A floor robot that sprays disinfectant drives on two wheels over wet tiles and laminate, and climbs door strips 4 mm high. This part gives them their grip. It sits on an ABS hub 18 mm wide and 60 mm across at the middle, 0.4 mm less at the faces, with a ridge 2 mm wide and 1 mm high round the middle. The finished wheel must measure 70 mm across, and its bay is 22 mm wide. One wheel can carry 32 N and drives with up to 0.6 N m. The tread must not come loose or creep round the hub. With two to a robot, 40,000 are needed each year.

Grip on a wet floor and a lasting hold on the hub are the two demands. A stretched-on rubber ring could creep, so I mould a thermoplastic elastomer directly over the hub, in a grade that bonds to ABS. At 30 mm radius, 0.6 N m is 20 N, spread over some 3,400 mm² of bonded surface, which is next to nothing. The hub's ridge keys the tyre against side forces.

The tyre is 18 mm wide like the hub, so it has 2 mm of room on each side of its bay. Under the tread it is about 3.5 mm thick. Lugs stand 1.5 mm above that and bring the wheel to 70 mm.

There are two rows of 24 lugs, with gaps 3 mm wide where water can escape and an edge can catch. The rows are staggered by half a pitch, so one row always bears while the other crosses a gap. The mould parts between them.

CAD program (CadQuery, mm):

```python
"""Tyre."""

import cadquery as cq

SIDES = (-1, 1)  # left, right
WHEEL_D = 70
WHEEL_W = 18
HUB_R, TREAD_R, LUGS = 30, 33.5, 24


def turned(*points):
    """Revolves a section of (radius, z) about the z axis."""
    return cq.Workplane("XZ").polyline(points).close().revolve(360, (0, 0, 0), (0, 1, 0))


half, pitch = WHEEL_W / 2, 360 / LUGS
tyre = turned((HUB_R - 0.2, -half), (TREAD_R, -half), (TREAD_R, half), (HUB_R - 0.2, half), (HUB_R, 1), (HUB_R + 1, 1), (HUB_R + 1, -1), (HUB_R, -1))
for s in SIDES:  # two staggered rows of lugs
    gaps = (
        cq.Workplane("XY")
        .polarArray(WHEEL_D / 2, pitch * (2 + s) / 4, 360, LUGS)
        .rect(4, 3)
        .extrude(s * half)
    )
    lugs = cq.Workplane("XY").circle(WHEEL_D / 2).circle(TREAD_R - 0.2).extrude(s * half).cut(gaps)
    tyre = tyre.union(lugs)

result = tyre
```
